- Joins the air passage of a floating roller frame to the fixed port of a vacuum's dust bin.
- Both faces slope at 45 degrees, rising forward, and are parallel, 7.07 apart measured square to them while the frame is level.
- Seen from above, port and throat lie plumb over each other. The port is 13 long (fore and aft) and 64 wide; the throat's opening is 13.6 x 64.6, with a rim 2.3 wide round it. The part is glued to the port's face; the frame is hung in afterwards from below, with its throat against the part.
- The frame tilts about an axis 27.5 behind the throat's middle and 17 below it, by 2.5 degrees down and 5.5 up. The throat so moves up to 3 mm at its middle, and 4 at its front edge.
- The frame presses on the floor with only 2.9 N at the roller, so the part must hardly resist.
- Dust and hair pass through, at up to 6,000 Pa of suction.
- 300,000 pieces a year.

With just 2.9 N on the roller, a stiff joint would lift it off the floor. So this is a soft TPE of about 40 Shore A, with one fold that takes the 3 to 4 mm of movement. I estimate 0.3 N per millimetre at the roller, to be tested.

The body leans at 45 degrees to its own faces, because the two openings lie plumb and not square to the slope. Its free length is 7.42, which is 0.35 more than the gap, so both rims are pressed on their faces while the frame is level. Pressing alone wouldn't keep them tight: at 2.5 degrees down the gap opens by 1.4 at the throat's middle and 1.8 at its front edge, and a loose lower rim would stand 0.6 clear of the throat at the rear and 1.4 at the front, and let air in. So the lower rim is glued to the throat too, as the frame is hung in, and a jig holds the frame level until the glue has set. Both rims are primed for cyanoacrylate, since TPE takes glue badly. The fold then stretches by up to 1.4, and by my estimate takes about 0.5 N of the roller's 2.9. Whoever takes the frame out later cuts the bellows, and fits a new one. Each rim is 1 high and lies outside the opening, where no hair can catch on it.

The fold stands out by 4. Its wall, 1.1 measured level at the ends, is only about 0.6 thick where it slopes most, which keeps it limp. It is moulded with the parting at the fold, and stripped off the core by stretching.

CAD program (CadQuery, mm):

```python
"""Bellows, glued to the port above and to the throat below. The origin is the middle of the port, in its face; Z is square to the slope, and X runs forward up it."""

from math import sqrt
import cadquery as cq

PORT_X, PORT_Y, SLOPE = (-6, 7), 32, 43  # in the vacuum's own axes, X forward and Z up, the port's face is z = x + SLOPE
THROAT_SLOPE = SLOPE - 10
BELLOWS_L, BELLOWS_WALL, BELLOWS_FOLD, BELLOWS_RIM = (SLOPE - THROAT_SLOPE) / sqrt(2) + 0.35, 1.1, 4, 1  # the fold's skin is 0.6 thick, but 1.4 on the front wall's upper half and the rear wall's lower half


def bellows_body(wall=0):
    """From the chassis's port to the throat, which lies plumb under it: a rim, one fold, and a rim.
    In TPE of 40 Shore A it takes about 0.3 N a millimetre at the roller, so that the frame floats by its weight."""
    rings = []
    for deep in (0, BELLOWS_RIM, BELLOWS_L / 2, BELLOWS_L - BELLOWS_RIM, BELLOWS_L):
        back, grow, fold = min(max(deep, BELLOWS_RIM), BELLOWS_L - BELLOWS_RIM), 0.8 + wall, BELLOWS_FOLD * (len(rings) == 2)
        long, wide = ((PORT_X[1] - PORT_X[0]) / 2 + grow) * sqrt(2) + fold, PORT_Y + grow + fold
        ring = cq.Sketch().rect(2 * long, 2 * wide).vertices().fillet(3 + grow + fold)
        rings.append(ring.moved(cq.Location(cq.Vector(-back, 0, -deep))))
    return cq.Workplane("XY").placeSketch(*rings).loft(ruled=True)


result = bellows_body(BELLOWS_WALL).cut(bellows_body())
```
